- This rail ties a front post to a rear post, above or below the side panel of a bathroom cupboard. The same piece serves in both places, turned over.
- Datum: the centre line through the two post mortises, z pointing toward the panel.
- Posts: facing faces 286 mm apart. Mortises 18 high, 8 wide and 11.5 deep, with round ends.
- Side panel: 4 mm thick, on the mid-plane, edge at z = 10. It moves about 1 mm with damp and must stay free.
- Below the panel, the rail also supports the edge of the cupboard floor. The floor's underside is at z = 15 and starts 2.5 mm inward of the mid-plane.
- Loads: 185 N along the rail, pulling or pushing, when a child hangs on the door; up to 50 N down from the floor.
- Four per cabinet, 40,000 a year.

The joint has to resist being pulled apart, so each end gets a glued tenon with shoulders rather than a plain butt. The tenon is 17.8 x 7.8 mm and 11 mm long, with round edges to suit the routed mortise and 0.5 mm of room at the bottom. Its flat cheeks alone carry 185 / (2 x 10 x 11) = 0.8 MPa.

The rail is laminated bamboo, 15 x 30 mm, sawn from moulded stock with 3 mm rounded edges. Half the height is 15 mm, which brings its face level with the floor's underside. Between the groove and the rounded edge, a flat about 2 mm wide supports the floor.

The groove is 4.4 mm wide and 5.8 mm deep. It leaves 0.8 mm beyond the panel's edge and cheeks of 5.3 mm. It stops at the shoulders and passes just above the tenons, so they keep their full section.

The part in CadQuery (millimetres):

```python
"""Grooved side rail."""

import cadquery as cq

DEPTH = 340
ROUND = 3
FIT = 0.2  # play of a glued joint
POST = 27
CLEAR_D = DEPTH - 2 * POST
BAR_T, BAR_H = 15, 30  # side rails and door rails
MORTISE_W, MORTISE_L, TENON_L = 8, 18, 11
GROOVE_W = 4.4
GROOVE_D = 5.8


def tenoned_rail(length, mortise_w):
    """A rail along X, length between its shoulders, with a round-edged tenon at each end."""
    tenons = (
        cq.Workplane("YZ")
        .slot2D(MORTISE_L - FIT, mortise_w - FIT, 90)
        .extrude(length / 2 + TENON_L, both=True)
    )
    return cq.Workplane("XY").box(length, BAR_T, BAR_H).edges("|X").fillet(ROUND).union(tenons)


def make_side_rail():
    return tenoned_rail(CLEAR_D, MORTISE_W)


result = (
    make_side_rail()
    .faces(">Z")
    .workplane(origin=(0, 0, 0))
    .rect(CLEAR_D, GROOVE_W)
    .cutBlind(-GROOVE_D)
)
```
